Two upright columns keep a coil car's saddle level while a cylinder lifts it. This block holds one column's foot inside the saddle.

Datum: the column's axis and the saddle's flat rim, with which the block ends flush.
- The foot is 74.98 in diameter and 80 long, with an M16 thread in its end.
- The screw and its washer, 30 across, come from the far side through a hole of 72 in the V.
- An end wall stands 60 from the axis on one side, a rib 60 on the other. Both carry the block.
- The V's back lies 101 from the rim at its nearest.

A 7,000 kg coil at the saddle's very end, about 204 mm off centre, tilts the saddle with 14 kN m, half of it at each column. The columns carry no lifting force. They must stand parallel, 720 apart, or the guides bind. Two a car, 24 a year.

The socket has to hold 7 kN m without the column working loose, so it takes the whole 80 mm of the foot. After the lead-ins 76 mm bears, and the peak pressure is 6 × 7 × 10⁶/(75 × 76²) = 97 MPa, which S355 stands. The screw only keeps the column from sliding out, so a plain 17.5 hole through the floor is enough for it.

The block is 120 long to fill the space between rib and end wall, and is welded to both. At 125 wide it has 25 of steel on each side of the bore. Its height of 98 leaves an 18 mm floor under the socket and stays 3 off the V's back.

It is flame-cut from thick plate. The top is faced and the 75 bore cut only after the saddle is welded and stress relieved, in one setting with the other block. Welding distortion then can't tilt one column against the other.

The part in OpenSCAD (millimetres):

```openscad
// Column block. z = 0 is its face toward the V; the saddle's rim is at z = BLOCK_H, where the socket opens.

$fn = 192;

CLEAR = [[4, 4.5], [6, 6.6], [8, 9], [10, 11], [16, 17.5], [24, 26]];  // ISO 273, medium
LEAD_IN = 1;  // chamfer at the mouth of a seat
BLOCK_L = 120;
BLOCK_W = 125;
BLOCK_H = 98;
COLUMN_SOCKET = 80;  // the fitted socket takes the moment of a coil at the saddle's very end, 7 kN m a column
COLUMN_SCREW = 16;
COLUMN_D = 75;
eps = 0.01;

module block() {
    difference() {
        translate([-BLOCK_L / 2, -BLOCK_W / 2, 0])
            cube([BLOCK_L, BLOCK_W, BLOCK_H]);

        // screw hole
        translate([0, 0, -eps])
            cylinder(d = lookup(COLUMN_SCREW, CLEAR), h = BLOCK_H + 2 * eps);

        // column socket with its lead-in
        translate([0, 0, BLOCK_H - COLUMN_SOCKET])
            cylinder(d = COLUMN_D, h = COLUMN_SOCKET + eps);
        translate([0, 0, BLOCK_H - LEAD_IN])
            cylinder(r1 = COLUMN_D / 2, r2 = COLUMN_D / 2 + LEAD_IN + eps, h = LEAD_IN + eps);
    }
}

block();
```
